To read a stage's position to a few nanometres, a fixed plate forms one side of a capacitor of about 0.5 pF, facing an electrode of 10 x 7 mm at 0.5 mm that moves ±0.05 mm towards and away from it. Measured from the middle of that electrode, the plate is bonded to a flat metal holder that reaches 7.5 mm to either side, 3.5 mm up and 7 mm down, and the opening round the plate is 10.8 mm wide. A fine coaxial lead is soldered to it, and neither solder nor lead may enter the gap; the field over the measuring area must be even, in laboratory air from −20 to 80 °C. The yearly need is 800.

The plate must insulate and stay flat, so it is alumina: cut from tape, fired, lapped to 0.5 mm, metallised and gilded.

The measuring electrode is 7 x 4 mm, which at 0.5 mm gives 0.00885 x 28 / 0.5 = 0.5 pF. A groove 0.1 mm wide and 0.1 mm deep parts it from a guard that fills the rest of the 10 x 7 mm face. The guard is 1.4 mm wide, almost three gaps, and takes the bent field at the edges away from the measurement.

A tab, 3 mm wide and 2.5 mm long, reaches down below the opposite electrode. A 0.4 mm track brings the signal there between two strips of guard, so the solder joints stay out of the gap. The back is left as bare alumina, which insulates the guard from the metal holder.

The part in OpenSCAD (millimetres):

```openscad
// Probe plate.

$fn = 96;

PLATE_W = 10;
PLATE_H = 7;
PLATE_T = 0.5;
TAB_W = 3;
TAB_H = 2.5;
TAB_R = 0.3;
GUARD_W = 1.5;
TRACK_W = 0.4;
SCRIBE = 0.1;
eps = 0.01;

// Lapped alumina, with a tab that takes the solder joints out of the gap.
module sensor_plate(tab_x) {
    linear_extrude(PLATE_T)
        offset(r = TAB_R) offset(delta = -TAB_R)      // outer corners
        offset(r = -TAB_R) offset(delta = TAB_R)      // inner corners
        union() {
            square([PLATE_W, PLATE_H], center = true);
            translate([tab_x - TAB_W / 2, -PLATE_H / 2 - TAB_H])
                square([TAB_W, PLATE_H / 2 + TAB_H]);
        }
}

// Sensing pad and its track, which runs out over the tab.
module electrode(grow) {
    square([PLATE_W - 2 * GUARD_W + grow, PLATE_H - 2 * GUARD_W + grow], center = true);
    translate([-(TRACK_W + grow) / 2, -PLATE_H])
        square([TRACK_W + grow, PLATE_H]);
}

difference() {
    sensor_plate(0);
    translate([0, 0, PLATE_T - SCRIBE])
        linear_extrude(SCRIBE + eps)
            difference() {
                electrode(2 * SCRIBE);
                electrode(0);
            }
}
```
